An integrator's forward camera needs a tilting seat on the roof of an AGV's overhead case.

- Datum: midway between the two roof screws, on the roof; x forward, z up.
- Roof: M5 clinch nuts at y ±24.
- Camera: up to 0.5 kg and 70 mm wide, held on both sides. Its tilt axis is at x 40, z 48, with M5 on the axis and M3 at 11 mm above and below it.
- The case ends at x 27, and the camera must see past that edge.
- A scanner stand's foot begins 44 mm behind the datum. Stay under 75 mm high, so that the scanner sees over.
- Shocks of 3 g from floor joints.
- Made 200 times a year.

The camera wants two arms and the roof a foot, and one 3 mm S235 blank gives all three: laser cut, then bent with 3 mm inside radii.

The foot is 74 mm wide and takes the two roof screws. An upright web rises from it to z 67. At the top the web widens to 90 mm, and its ends fold forward into arms 44 mm high, 84 mm apart inside. That leaves room for the camera and for nuts on the tilt screws. The arms reach x 58, 18 mm past the tilt axis, and their front corners are rounded to 12 mm.

The camera's M3 screws run in 3.4 mm wide slots, curved about the tilt axis at 11 mm radius, for 15° each way. In round holes the camera could not tilt with these screws in: 0.2 mm of play at 11 mm gives only 1° each way.

At 3 g the camera puts 15 N × 48 mm = 0.7 N·m into the web's foot, about 6 MPa. Three further 5.5 mm holes cross the web.

The model, in build123d:

```python
"""Front bracket, drawn in its place on the AGV: the brief's datum is at (-378, 0, 1389), and forward is -x."""

from math import radians, sin, tan
from build123d import *

CLEAR = {3: 3.4, 4: 4.5, 5: 5.5, 6: 6.6, 8: 9, 10: 11}
CASE_TOP = 1389
BRACKET_T = 3
FRONT_BRACKET_X, FRONT_BRACKET_HALF, FRONT_BRACKET_TOP, FRONT_PIVOT = -398, 45, 1456, (-418, 1437)
FRONT_SCREWS = [(-378, y) for y in (-24, 24)]
FRONT_TILT_R, FRONT_TILT = 11, 15  # radius of the M3 slots about the pivot, and degrees of tilt each way


def outline(*corners):
    """A face through corners (x, y), or (x, y, radius) where they are rounded."""
    runs = []
    for k, corner in enumerate(corners):
        before, at, after = (Vector(*corners[(k + step) % len(corners)][:2]) for step in (-1, 0, 1))
        radius = corner[2] if len(corner) > 2 else 0
        a, b = (before - at).normalized(), (after - at).normalized()
        half = radians(a.get_angle(b)) / 2
        reach = radius / tan(half)
        runs.append((at + a * reach, at + (a + b).normalized() * (radius / sin(half) - radius), at + b * reach) if radius else (at,))
    return chained(runs)


def chained(runs):
    """Joins points and three-point arcs by straight lines into a face."""
    edges = []
    for run, following in zip(runs, runs[1:] + runs[:1]):
        if len(run) == 3:
            edges.append(Edge.make_three_point_arc(*run))
        if (following[0] - run[-1]).length > 1e-6:
            edges.append(Edge.make_line(run[-1], following[0]))
    face = Face(Wire(edges))
    return face if face.normal_at().Z > 0 else -face


def strip(path, thickness, radius):
    """The section of a bent sheet that lies to the left of path; radius is the inside one."""
    points = [Vector(*p) for p in path]
    lefts = [Vector(0, 0, 1).cross(b - a).normalized() for a, b in zip(points, points[1:])]
    near, far = [], []
    for at, a, b in zip(points, lefts[:1] + lefts, lefts + lefts[-1:]):
        turn = a.cross(b).Z
        other = at + (a + b) * (thickness / (1 + a.dot(b)))
        near.append((at.X, at.Y, 0 if abs(turn) < 1e-9 else radius + thickness * (turn > 0)))
        far.append((other.X, other.Y, 0 if abs(turn) < 1e-9 else radius + thickness * (turn < 0)))
    return outline(*near, *far[::-1])


CUT = Mode.SUBTRACT

t, x, half, top = BRACKET_T, FRONT_BRACKET_X, FRONT_BRACKET_HALF, FRONT_BRACKET_TOP
with BuildPart() as bracket:
    with BuildSketch(Plane.XY.offset(top)):
        add(strip([(FRONT_PIVOT[0] - 18, -half), (x + t, -half), (x + t, half), (FRONT_PIVOT[0] - 18, half)], t, t))
    extrude(amount=-44)
    fillet(bracket.edges().filter_by(Axis.Y).group_by(Axis.X)[0], 12)
    with BuildSketch(Plane.XZ):
        add(strip([(x, top), (x, CASE_TOP), (x + 30, CASE_TOP)], t, t))
    extrude(amount=half - 2 * t - 2, both=True)
    with Locations(*[(*at, CASE_TOP) for at in FRONT_SCREWS], *[Location((x, y, 1432), (0, 90, 0)) for y in (-24, 0, 24)]):
        Cylinder(CLEAR[5] / 2, 3 * t, mode=CUT)
    with Locations(Location((FRONT_PIVOT[0], 0, FRONT_PIVOT[1]), (90, 0, 0))):
        Hole(CLEAR[5] / 2)
    with BuildSketch(Plane.XZ):  # the M3 screws slide round the pivot as the camera tilts
        with Locations(FRONT_PIVOT):
            for s in (-1, 1):
                SlotArc(Edge.make_three_point_arc(*[Vector(0, s * FRONT_TILT_R).rotate(Axis.Z, k * FRONT_TILT) for k in (-1, 0, 1)]), CLEAR[3])
    extrude(amount=half, both=True, mode=CUT)

result = bracket.part
```
